This beam reaches sideways from a carriage and carries two arms on shared rails. x runs from the carriage screws' middle, y back from the front, z from mid-height.

Front: 15 mm rails at z ±42, x -1,068 to -128, M4 every 60; bracket, M8 at x/z -137/10, -50/±26, 60/±26; end bar, M5 at -1,077/±40; open hole, 16 mm, at -1,015/-19.
Underside, z -57: M8 at x 0, ±80, y 32, 72; 10 mm dowels at ±40/52.
Top, z 57: belt post, M5 at -1,040/8, 34; belt clamps, M4 at -1,005±12.5, -55±12.5/5, 37; belt strip, M4 at y 27, x -950 to -110 every 210; sensor dogs, M5 at -1,005, -297/89; board, M3 at -23, 47/5, 95.
Back, y 100: tray, M5 at z -25, x -1,030 to -150 every 220; lifting eye, M8 at -1,000/25.
Free end: cover, M4 at y/z 9, 92/-48, 49.

Loads: 31 kg at x -857, 20 kg at -779. 300 yearly.

A long cantilever with the same features all along it suits an extrusion. I use a closed box in 6063-T6, 100 x 114 mm and 1,180 mm long, about 13 kg. Front and bottom walls are 12 mm, because rails, bracket and carriage screws pull there; top and back are 8 mm.

The cavity's corners are cut off at 45 degrees, which thickens the metal behind both rails. The M4 rail threads can then be 10 mm deep and still end in solid metal. With both arms far out, 31 kg at 777 mm and 20 kg at 699 mm from the last carriage screws, and its own weight, the beam sags about 0.17 mm at the outer arm.

Each rail lies in a seat 2 mm deep and 16 mm wide, skimmed after sawing. The upper rail stands on the lower edge of its seat and is the master; the lower seat leaves 0.5 mm either side, so that rail can be set parallel. The two dowel holes are reamed, so the beam goes back square after removal.

The model, in CadQuery:

```python
"""Crosswise beam."""

import math
import cadquery as cq


def grid(first, second):
    return [(a, b) for a in first for b in second]


def both(half, middle=0):
    return middle - half, middle + half


def around(at, points):
    return [(at[0] + a, at[1] + b) for a, b in points]


def row(count, pitch, middle=0):
    return [middle + (k - (count - 1) / 2) * pitch for k in range(count)]


METRIC = {3: (0.5, 2.5), 4: (0.7, 3.3), 5: (0.8, 4.2)}  # pitch, core
RAIL_W, RAIL_SCREW = 15, 4
RAIL_PITCH = 60
X_SEAT = 2
CLAMP_L = 40
NARROW_CLAMP = (40, grid(both(12.5), both(16)))
CROSS_X = (-1084, 96)
CROSS_D = 100
CROSS_H = 114
CROSS_THICK, CROSS_THIN = 12, 8
X_RAIL_Z, X_RAIL_L, X_RAIL_X = both(42), 940, -598
CROSS_BOLTS, CROSS_DOWELS = grid(row(3, 80), (32, 72)), grid(both(40), [52])
DOWEL_SLIP = 10.02
CROSS_LIFTING_EYE = (-1000, 25)  # on the back; its sling keeps the robot level on the crane
CROSS_CAP_SCREWS = grid((9, 92), (-48, 49))
CROSS_EYE = (-1015, -19)
END_BAR_W = 14
END_BAR_SCREWS = both(40)
ROOT_SCREWS = [(-137, 10), *grid((-50, 60), both(26))]
X_BELT_Y = 21
X_CLAMPS = (-1005, -55)
X_STRIP_SCREWS = grid(row(5, 210, -530), [6])
POST = (18, 40, 18)
POST_GAP = 6
POST_SCREWS = both(13)
X_POST = X_CLAMPS[0] - CLAMP_L / 2 - POST_GAP - POST[0] / 2
X_CLAMP_SCREWS = [screw for x in X_CLAMPS for screw in around((x, 0), NARROW_CLAMP[1])]
X_TRACK, X_HOMES = 89, (-1005, -297)  # a dog on the beam's top for each slide's home sensor
X_DOGS = grid(X_HOMES, [X_TRACK])
CROSS_TRAY_SCREWS = grid(row(5, 220, -590), [-25])
INTERLOCK_X = 12
INTERLOCK_HOLES = grid(both(35), both(45))

# Each face: its workplane, a point on it, and the way into the beam along the workplane's normal
FRONT = ("XZ", (0, 0, 0), -1)
RAIL_SEAT = ("XZ", (0, X_SEAT, 0), -1)
BACK = ("XZ", (0, CROSS_D, 0), 1)
TOP = ("XY", (0, 0, CROSS_H / 2), -1)
BOTTOM = ("XY", (0, 0, -CROSS_H / 2), 1)
END = ("YZ", (CROSS_X[0], 0, 0), 1)


def rail_holes(length, middle=0):
    return row(math.ceil(length / RAIL_PITCH), RAIL_PITCH, middle)


def drill(body, face, points, d, depth):
    plane, origin, inward = face
    return body.cut(cq.Workplane(plane, origin=origin).pushPoints(points).circle(d / 2).extrude(inward * depth))


def tap(body, face, points, size, depth, blind=False):
    body = drill(body, face, points, size, depth)
    if blind:
        pitch, core = METRIC[size]
        body = drill(body, face, points, core, depth + 2 * pitch)
    return body


def x_seats():
    """The upper rail is the master and stands on the edge of its seat; the lower one is set from it."""
    return X_RAIL_Z[0], X_RAIL_Z[1] + 0.5


def crosswise_profile():
    length = CROSS_X[1] - CROSS_X[0]
    y, z, c = (CROSS_THICK, CROSS_D - CROSS_THIN), (CROSS_THICK - CROSS_H / 2, CROSS_H / 2 - CROSS_THIN), 12
    section = cq.Workplane("YZ", origin=(CROSS_X[0], 0, 0))
    hollow = (
        section.center(sum(y) / 2, sum(z) / 2)
        .rect(y[1] - y[0], z[1] - z[0])
        .extrude(length)
        .edges("|X")
        .chamfer(c)
    )
    seats = (
        cq.Workplane("YZ", origin=(CROSS_X[0], 0, 0))
        .pushPoints(grid([0], x_seats()))
        .rect(2 * X_SEAT, RAIL_W + 1)
        .extrude(length)
    )
    return (
        cq.Workplane("YZ", origin=(CROSS_X[0], 0, 0))
        .center(CROSS_D / 2, 0)
        .rect(CROSS_D, CROSS_H)
        .extrude(length)
        .edges("|X")
        .fillet(2)
        .cut(hollow)
        .cut(seats)
    )


beam = crosswise_profile()
beam = tap(beam, RAIL_SEAT, grid(rail_holes(X_RAIL_L, X_RAIL_X), X_RAIL_Z), RAIL_SCREW, 10, blind=True)
beam = tap(beam, FRONT, grid([CROSS_X[0] + END_BAR_W / 2], END_BAR_SCREWS), 5, 10.5, blind=True)
beam = tap(beam, FRONT, ROOT_SCREWS, 8, CROSS_THICK)
beam = tap(beam, BOTTOM, CROSS_BOLTS, 8, CROSS_THICK)

# Reamed dowel holes with a lead-in
beam = drill(beam, BOTTOM, CROSS_DOWELS, DOWEL_SLIP, CROSS_THICK)
beam = beam.cut(
    cq.Workplane("XY", origin=(0, 0, -CROSS_H / 2))
    .pushPoints(CROSS_DOWELS)
    .circle(DOWEL_SLIP / 2 + 0.5)
    .extrude(0.5, taper=45)
)

for size, deep, points in (5, 12, grid([X_POST], POST_SCREWS)), (4, 8, X_CLAMP_SCREWS + X_STRIP_SCREWS):
    beam = tap(beam, TOP, [(x, X_BELT_Y + y) for x, y in points if y > 0], size, CROSS_THIN)
    beam = tap(beam, TOP, [(x, X_BELT_Y + y) for x, y in points if y < 0], size, deep, blind=True)
beam = tap(beam, TOP, X_DOGS, 5, 10, blind=True)
beam = tap(beam, BACK, CROSS_TRAY_SCREWS, 5, CROSS_THIN)
beam = tap(beam, BACK, [CROSS_LIFTING_EYE], 8, CROSS_THIN)
beam = tap(beam, END, CROSS_CAP_SCREWS, 4, 9, blind=True)
beam = tap(beam, TOP, around((INTERLOCK_X, CROSS_D / 2), INTERLOCK_HOLES), 3, 6, blind=True)
beam = drill(beam, FRONT, [CROSS_EYE], 16, CROSS_THICK)

result = beam
```
